The robot's hand: it tilts about a fixed knuckle and carries the tool's drive. Datum: wrist centre, x to the tool, y along the tilt axis.

- Knuckle: 126 across, y −50 to 56.
- Tilt reducer: body 172, flange 210 seated at y 100, 16 M8 on radius 96; 3 kN m peak. Cover at y 146, spigot 213, six M5.
- Tool reducer: body 146 from x 155, flange seated at x 205, 16 M8 on radius 82; 1.5 kN m.
- Three gears, 62 across, at x 0, 58, 116 beyond y −85, in 47 × 20.6 bearings starting at y −62; retainer (M4) at y −83, cover (M5) at −112. Mitre pair at x 116.
- Two M6 buffers meet the neck at ±125°; it is 96 across near the knuckle and 100 at the buffers.
- M8 tilt gauge at x −80, y −77; tool-gauge bracket at x 192, y −101, two M5.

210 kg load, oil inside, up to 80 °C; 400 yearly.

It sits at the end of the arm, so weight counts: A356, sand cast round three cores and heat-treated to T6 for its threads. The mould parts in the plane of both axes, so every outside face can lean 2° away from it.

Two unequal cheeks straddle the knuckle with at least 5 mm of air. The large one, 238 across, holds the tilt reducer. The small one follows the row of gears: round at the tilt axis, narrower at the last gear. A web joins the large cheek to the hand.

Friction under the flanges carries the torque: 3,000 / (16 × 0.2 × 0.096) is just under 10 kN for each M8, so the threads are tapped 23 deep.

The bearing seats are bored 0.04 under size. From 20 to 80 °C aluminium outgrows a steel ring of 47 by about 0.03, so they stay tight. They are bored 58 apart from one side.

Notches in the hand's shoulders hold the buffers, and a plugged port fills the tool reducer's room.

From x 80 to the notches a flat sets each shoulder back by 4 mm. Left round, the shoulders would clear the neck by only 0.8 mm at the stop, and metal would strike metal before a buffer had given 1 mm. With the flats they clear it by almost 5 mm, so a buffer can give 5 mm, half its height; 5 mm of wall stays round the mitre gears.

The core's side pocket, which the port reaches, starts at x 128. From x 121 it would leave under 1 mm of wall where web and hand meet, at y 60, z ±53, and would leak oil; from x 128 it leaves 5 mm.

CAD program (CadQuery, mm):

```python
"""Swing housing."""

import math
import cadquery as cq

RANGES = {"A5": (-122.5, 122.5)}
OVERRUN = 2.5  # degrees from the end of a range to its stop
X, Y, Z = cq.Vector(1, 0, 0), cq.Vector(0, 1, 0), cq.Vector(0, 0, 1)
DRAFT = 2  # degrees, on sand castings
SLOPE = math.tan(math.radians(DRAFT))
STOCK = 4  # on machined faces of castings
WARM_PRESS = 0.04  # a 47 bearing ring in aluminium stays tight up to 80 degrees C
LEAD = 1
FACE_MILL = 50  # the face mill leaves its radius in the corners of pads
PITCH = {4: 0.7, 5: 0.8, 6: 1, 8: 1.25}
BUFFER_STUD, BUFFER_H = 6, 10
SHORT_GAUGE = 26
GAUGE_GAP = 3
R5_BODY, R5_FLANGE_Z = 172, 44
R5_RING_R, R5_RING_N, R5_RING_M = 96, 16, 8
R6_BODY, R6_FLANGE_Z, R6_FLANGE_T = 146, 9, 12
R6_RING_R, R6_RING_N, R6_RING_M = 82, 16, 8


def facing(point, out):
    """The plane through a point whose z looks along out."""
    across = Z if abs(out.x) > 0.9 else X
    return cq.Plane(point, across - out * across.dot(out), out)


def ring(centre, out, radius, count):
    """Points on a bolt circle, at even steps that straddle the centre line."""
    on = facing(centre, out)
    return [on.toWorldCoords((*polar(radius, (k + 0.5) * 360 / count), 0)) for k in range(count)]


def polar(radius, angle):
    return radius * math.cos(math.radians(angle)), radius * math.sin(math.radians(angle))


def swung(radius, angle, y=0):
    """A point about a joint whose axis is y; the angle counts from ahead, upward."""
    x, z = polar(radius, angle)
    return cq.Vector(x, y, z)


def turned(profile, on):
    """A turned shape about the plane's z, from (diameter, z) or (diameter, z, corner radius)."""
    corners = [cq.Vector(p[0] / 2, 0, p[1]) for p in profile]
    face = cq.Face.makeFromWires(cq.Wire.makePolygon(corners, close=True))
    for corner, p in zip(corners, profile):
        if len(p) > 2:
            vertex = min(face.Vertices(), key=lambda v: (v.Center() - corner).Length)
            face = face.fillet2D(p[2], [vertex])
    body = cq.Workplane("XZ").add(face.outerWire()).toPending().revolve(360, (0, 0, 0), (0, 1, 0))
    return cq.Workplane(obj=body.val().moved(cq.Location(on)))


def ridged(profile, low, high, on, side):
    """A turned shape that lies in the parting z = 0, its ends drafted from low and high."""
    lean = 100 * SLOPE
    wedge = [(low, 0), (low + lean, 150), (high - lean, 150), (high, 0), (high - lean, -150), (low + lean, -150)]
    return turned(profile, on).intersect(cq.Workplane(side).polyline(wedge).close().extrude(150, both=True))


def soft_wire(corners, on, z=0):
    """A closed outline from (u, v, reach): each corner is rounded over that reach along its two sides."""
    spots = [on.toWorldCoords((u, v, z)) for u, v, _ in corners]
    ends, edges = [], []
    for k, (spot, corner) in enumerate(zip(spots, corners)):
        sides = [(spots[j] - spot, 0.48 if corners[j][2] else 0.97) for j in (k - 1, (k + 1) % len(spots))]
        ends.append([spot + side.normalized() * min(corner[2], side.Length * most) for side, most in sides])
    for k, (spot, (a, b)) in enumerate(zip(spots, ends)):
        if corners[k][2]:
            edges.append(cq.Edge.makeBezier([a, a + (spot - a) * 0.55, b + (spot - b) * 0.55, b]))
        edges.append(cq.Edge.makeLine(b, ends[(k + 1) % len(spots)][0]))
    return cq.Wire.assembleEdges(edges)


def eased(rows, count):
    """Rows at even steps on curves that pass through the given ones and never overshoot them."""
    steps = [math.hypot(b[0] - a[0], max(abs(v - u) for u, v in zip(a[1:5], b[1:5]))) for a, b in zip(rows, rows[1:])]
    rates = [[(v - u) / h for u, v in zip(a, b)] for a, b, h in zip(rows, rows[1:], steps)]
    slopes = [rates[0], *([2 * p * q / (p + q) if p * q > 0 else 0 for p, q in zip(a, b)] for a, b in zip(rates, rates[1:])), rates[-1]]
    for i in range(count):
        s, k = i * sum(steps) / (count - 1), 0
        while k < len(steps) - 1 and s > steps[k]:
            s, k = s - steps[k], k + 1
        t, h = s / steps[k], steps[k]
        yield [(1 + 2 * t) * (1 - t) ** 2 * a + t * (1 - t) ** 2 * h * p + t * t * (3 - 2 * t) * b + t * t * (t - 1) * h * q
               for a, b, p, q in zip(rows[k], rows[k + 1], slopes[k], slopes[k + 1])]


def sculpt(rows, corners, on, count):
    """Lofts a flowing body along the plane's z; a row is its place there and the sizes that corners() takes."""
    return cq.Workplane(obj=cq.Solid.makeLoft([soft_wire(corners(*row[1:]), on, row[0]) for row in eased(rows, count)]))


def tapered(outline, z0, z1):
    """A drafted prism that is widest at z0; outline(inset) gives its corners."""
    wires = [soft_wire(outline(abs(z - z0) * SLOPE), cq.Plane.named("XY"), z) for z in (z0, z1)]
    return cq.Workplane(obj=cq.Solid.makeLoft(wires, True))


def oblong(u0, u1, v0, v1, reach, inset=0):
    u0, u1, v0, v1 = u0 + inset, u1 - inset, v0 + inset, v1 - inset
    return [(u0, v0, reach), (u1, v0, reach), (u1, v1, reach), (u0, v1, reach)]


def cutters(profile, out, points):
    """The same turned tool at each of the points."""
    return cq.Workplane().newObject([turned(profile, facing(p, out)).val() for p in points])


def face(out, points, d, depth):
    return cutters([(0, 0), (d, 0), (d, depth), (0, depth)], out, points)


def bore(out, points, d, depth):
    return cutters([(0, -depth), (d, -depth), (d, -LEAD), (d + 2 * LEAD, 0), (0, 0)], out, points)


def spot(out, points, d, depth):
    return cutters([(0, -depth), (d, -depth), (d, 0), (0, 0)], out, points)


def drill(out, points, d, depth):
    return cutters([(0, -depth - 0.3 * d), (d, -depth), (d, 0), (0, 0)], out, points)


def tap(out, points, d, depth, pitch=None):
    """A threaded hole, with the deeper hole of the drill that goes ahead of the tap."""
    pitch = pitch or PITCH[d]
    core, deep = round(d - pitch, 1), depth + 3 * pitch
    return cutters([(0, -deep - 0.3 * core), (core, -deep), (core, -depth), (d, -depth), (d, 0), (0, 0)], out, points)


MODULE = 2
CHEEK_TEETH = 29
BEARINGS = {"3204": (20, 47, 20.6, 29, 160)}
GEAR_BEARING_SEAT = BEARINGS["3204"][1] - WARM_PRESS
FLANGE_D = 160
HOLDER_T, HOLDER_SCREWS = 8, (-7, 7)  # the tool-gauge bracket's thickness, and where its screws stand along z
AHEAD, LEFT = facing((0, 0, 0), X), facing((0, 0, 0), Y)
NECK_D = 96
KNUCKLE_LEFT = 56
RIDGE = 5  # stock at the parting
A5_GAUGE = cq.Vector(-80, -NECK_D / 2 - GAUGE_GAP - SHORT_GAUGE, 0)
CHEEK_D = 238
CHEEK_IN = 62
CHEEK_OUT = 146
CHEEK_ROOM = 213
GEAR_CHEEK_IN = -55
GEAR_CHEEK_OUT = -112
CHEEK_PITCH = MODULE * CHEEK_TEETH
CHEEK_SEAT, CHEEK_FLOOR, CHEEK_GEAR_ROOM = -62, -82.6, 76
CHEEK_AXES = [cq.Vector(k * CHEEK_PITCH, CHEEK_FLOOR, 0) for k in range(3)]
A5_FACE = KNUCKLE_LEFT + R5_FLANGE_Z
A6_HUB = 226
A6_FACE = A6_HUB - R6_FLANGE_Z - R6_FLANGE_T
SWING_DOME = [(0, 76), (60, 82, 30), (150, 114, 60), (186, 140, 30), (186, A6_FACE + 9), (0, A6_FACE + 9)]
SWING_WEB = [(40, 72, 136, -96, 96), (100, 64, 132, -84, 84), (160, 40, 110, -62, 62), (198, 30, 86, -36, 36)]
DOME_SCREW_R = (CHEEK_D + CHEEK_ROOM) / 4
DOME_SCREWS = ring(Y * CHEEK_OUT, Y, DOME_SCREW_R, 6)
GEAR_COVER_SCREWS = [cq.Vector(x, GEAR_CHEEK_OUT, s * z) for x, z in ((-34, 38), (58, 48), (144, 35)) for s in (-1, 1)]
RETAINER_SCREWS = [cq.Vector(CHEEK_PITCH * k, CHEEK_FLOOR, z) for k in (0.5, 1.5) for z in (-28, 28)]
A5_STOP_ANGLE = 180 - RANGES["A5"][1] - OVERRUN
A5_BUFFERS = [(swung(136, s * A5_STOP_ANGLE) - out * (50.5 + BUFFER_H), out) for s in (1, -1) for out in [swung(1, s * (A5_STOP_ANGLE + 90))]]
A6_HOLDER_SEAT = cq.Vector(192, HOLDER_T - FLANGE_D / 2 - GAUGE_GAP - SHORT_GAUGE, 0)
A6_PORT = cq.Vector(137, 119, 0)


def gear_cheek():
    """The small cheek's outline: round about A5, narrower at the cross shaft."""
    big, small, far = 66, 54, 2 * CHEEK_PITCH
    lean = math.degrees(math.acos((big - small) / far))
    (a, b), (c, d) = polar(big, lean), polar(small, lean)
    return (
        cq.Workplane("XZ", origin=(0, -40, 0))
        .moveTo(a, b)
        .threePointArc((-big, 0), (a, -b))
        .lineTo(far + c, -d)
        .threePointArc((far + small, 0), (far + c, d))
        .close()
    )


def swing_blank():
    near, far, lean = GEAR_CHEEK_IN, GEAR_CHEEK_OUT - 5, 80 * SLOPE
    drafted = (
        cq.Workplane("YZ")
        .polyline([(near, 0), (near - lean, 80), (far + lean, 80), (far, 0), (far + lean, -80), (near - lean, -80)])
        .close()
        .extrude(200, both=True)
    )
    cheek = [(0, CHEEK_IN - 3), (CHEEK_D, CHEEK_IN - 3, 28), (CHEEK_D, CHEEK_OUT + 9), (0, CHEEK_OUT + 9)]
    web = sculpt(
        SWING_WEB,
        lambda y0, y1, z0, z1: [(y0, 0, 0), (y0 + 4, z0, 10), (y1, z0, 40), (y1 + 2, 0, 0), (y1, z1, 40), (y0 + 4, z1, 10)],
        cq.Plane.named("YZ"),
        8,
    )
    # it shuts the cross shaft's way between cheek and hand
    shaft_wall = cq.Workplane("XZ", origin=(2 * CHEEK_PITCH, -10, 0)).circle(31).extrude(50)
    body = (
        gear_cheek().extrude(90)
        .intersect(drafted)
        .union(ridged(SWING_DOME, 70, A6_FACE + RIDGE, AHEAD, "XZ"))
        .union(ridged(cheek, CHEEK_IN - 1, CHEEK_OUT + RIDGE, LEFT, "YZ"))
        .union(web, clean=False)
        .union(shaft_wall)
    )
    for z in (14, -14):
        body = body.union(tapered(lambda inset: oblong(A5_GAUGE.x - 12, -56, A5_GAUGE.y - 2, near - 1, 4, inset), 0, z))
        body = body.union(tapered(lambda inset: oblong(A6_HOLDER_SEAT.x - 11, A6_HOLDER_SEAT.x + 11, A6_HOLDER_SEAT.y - 3, -84, 2, inset), 0, z))
    for (point, out), s in zip(A5_BUFFERS, (1, -1)):  # a buffer's notch, and the flat that keeps the shoulder off the neck while the buffer gives
        along = swung(1, s * A5_STOP_ANGLE)
        notch = (
            cq.Workplane(cq.Plane(point, along, along.cross(out)))
            .polyline([(-15, 0), (30, 0), (30, 30), (-80, 30), (-80, 6), (-15, 6)])
            .close()
            .extrude(46, both=True)
        )
        body = body.cut(notch)
    return body


def swing_cores():
    cheek = turned([(0, CHEEK_IN - 5), (164, CHEEK_IN - 5), (164, A5_FACE + STOCK), (205, A5_FACE + STOCK), (205, 220), (0, 220)], LEFT)
    hand = turned([(0, 97), (56, 97, 6), (116, 134, 10), (124, A6_FACE - 49), (138, A6_FACE - 49), (138, A6_FACE + 90), (0, A6_FACE + 90)], AHEAD)
    # the oil port's pocket; it leaves 5 of wall where web and hand meet
    pocket = cq.Workplane("YZ").add(soft_wire(oblong(0, 84, -54, 54, 34), cq.Plane.named("YZ"), 128)).toPending().extrude(24)
    width = CHEEK_GEAR_ROOM - 2 * STOCK
    gears = (
        cq.Workplane("XZ", origin=(CHEEK_PITCH, CHEEK_FLOOR - STOCK, 0))
        .slot2D(2 * CHEEK_PITCH + width, width)
        .extrude(80)
    )
    return [cheek, hand.union(pocket), gears]


SWING_FACES = {
    "cheek rim": face(Y, [Y * CHEEK_OUT], CHEEK_D + 6, 8),
    "gear rim": cq.Workplane("XZ", origin=(52, GEAR_CHEEK_OUT, 0)).rect(264, 144).extrude(8).edges("|Y").fillet(FACE_MILL / 2),
    "A6 face": face(X, [X * A6_FACE], 194, 8),
    "holder pad": face(-Y, [A6_HOLDER_SEAT], 42, STOCK + 1),
}
SWING_SEATS = {
    "cheek room": bore(Y, [Y * CHEEK_OUT], CHEEK_ROOM, CHEEK_OUT - A5_FACE),
    "A5 ring seat": bore(Y, [Y * A5_FACE], R5_BODY, A5_FACE - CHEEK_IN + 2),
    "gear room": cq.Workplane("XZ", origin=(CHEEK_PITCH, CHEEK_FLOOR, 0))
    .slot2D(2 * CHEEK_PITCH + CHEEK_GEAR_ROOM, CHEEK_GEAR_ROOM)
    .extrude(CHEEK_FLOOR - GEAR_CHEEK_OUT),
    "pivot shaft way": spot(-Y, CHEEK_AXES[:1], 43, 29),
    "bearing seats": bore(-Y, CHEEK_AXES, GEAR_BEARING_SEAT, CHEEK_SEAT - CHEEK_FLOOR),
    "idler relief": spot(-Y, CHEEK_AXES[1:2], 36, 23.6),
    "cross shaft way": spot(-Y, CHEEK_AXES[2:], 43, 72),
    "A6 ring seat": bore(X, [X * A6_FACE], R6_BODY, 53),
    "mitre room": spot(X, [X * 105], 58, 12),
    "A6 plug seat": spot(Y, [A6_PORT + Y * 9], 16, 9),
    "A5 gauge seat": spot(-Y, [A5_GAUGE - Y * STOCK], 17, STOCK),
}
SWING_HOLES = {
    "A5 ring screws": tap(Y, ring(Y * A5_FACE, Y, R5_RING_R, R5_RING_N), R5_RING_M, 23),
    "dome screws": tap(Y, DOME_SCREWS, 5, 13),
    "retainer screws": tap(-Y, RETAINER_SCREWS, 4, 10),
    "cover screws": tap(-Y, GEAR_COVER_SCREWS, 5, 13),
    "A6 ring screws": tap(X, ring(X * A6_FACE, X, R6_RING_R, R6_RING_N), R6_RING_M, 21),
    "A6 oil port": tap(Y, [A6_PORT], 12, 13, 1.5),  # for a DIN 906 M12 x 1.5 taper plug, which seals in its thread and lies flush
    "A6 oil way": drill(Y, [A6_PORT], 8, 37),
    "A5 gauge": tap(-Y, [A5_GAUGE], 8, SHORT_GAUGE),
    "holder screws": tap(-Y, [A6_HOLDER_SEAT + Z * v for v in HOLDER_SCREWS], 5, 10),
    **{f"buffer {k}": tap(out, [point], BUFFER_STUD, 10) for k, (point, out) in enumerate(A5_BUFFERS, 1)},
}

part = swing_blank()
for core in swing_cores():
    part = part.cut(core, clean=False)
for cuts in (SWING_FACES, SWING_SEATS, SWING_HOLES):
    tools = [tool for cut in cuts.values() for tool in cut.vals()]
    part = part.cut(cq.Workplane().newObject(tools), clean=False)

result = part
```
